The sloped control panel of a bench centrifuge needs a dark face that hides two screw heads and gives each of two turning scales a fixed mark to read against. With the point midway between the shafts as datum, the shafts stand at x ±37 mm and their knobs are 28.5 mm across. The right one has a nut 14 mm across flats on the panel; the left has countersunk screws 15 mm to either side and 8 mm below it. The flat area, in off-white plastic, runs from 18 mm above the datum to 29 below; it is 127 mm wide, but narrows to about 118 at 23 mm below the datum. Wet hands and ethanol wipes are normal. 20,000 a year.

Black polycarbonate film, 0.5 mm thick with adhesive on its back, covers the panel and wipes clean. A steel-rule die cuts it in one stroke. It is 122 mm wide at the top, 110 at the foot and 39 mm high, so it stays on the flat area with a margin all round; its corners are rounded. Two 17 mm holes clear the shafts and the nut, which is 16.2 mm over its corners, and the knobs hide their edges. The screw heads begin 13.6 mm from the shaft, so the film covers them. The fixed marks are small triangles cut right through, 55.5 mm from the middle and just outside each knob. The pale panel shows in them, so nothing has to be printed, and 4 mm of film remains between each mark and the edge.

CAD program (CadQuery, mm):

```python
"""Overlay."""

import math

import cadquery as cq

KNOB_PITCH = 74
FILM, FILM_W, FILM_FOOT_W, FILM_TOP, FILM_BOTTOM = 0.5, 122, 110, 15.5, -23.5
KNOB_D = 28

BULGE = FILM_TOP / 2 * math.tan(math.atan(0.02) / 2)  # of the upper side arcs
INDEX_X = KNOB_PITCH / 2 + KNOB_D / 2 + 4.5
INDEX_R = 3

# right half of the film
half = (
    cq.Workplane("XY")
    .moveTo(0, FILM_TOP)
    .lineTo(FILM_W / 2, FILM_TOP)
    .threePointArc((FILM_W / 2 + BULGE, FILM_TOP / 2), (FILM_W / 2, 0))
    .tangentArcPoint((FILM_FOOT_W / 2, FILM_BOTTOM), relative=False)
    .lineTo(0, FILM_BOTTOM)
    .close()
    .extrude(FILM)
)
half = half.edges("|Z and >Y").edges(">X").fillet(2.5)
half = half.edges("|Z and <Y").edges(">X").fillet(6)

knob_hole = cq.Workplane("XY").center(KNOB_PITCH / 2, 0).circle(8.5).extrude(FILM)

# the dials' index marks are cut through
index_mark = (
    cq.Workplane("XY")
    .polyline(
        [
            (INDEX_X - INDEX_R, 0),
            (INDEX_X + INDEX_R / 2, -INDEX_R * math.sin(math.radians(60))),
            (INDEX_X + INDEX_R / 2, INDEX_R * math.sin(math.radians(60))),
        ]
    )
    .close()
    .extrude(FILM)
)

result = half.cut(knob_hole).cut(index_mark).mirror("YZ", union=True)
```
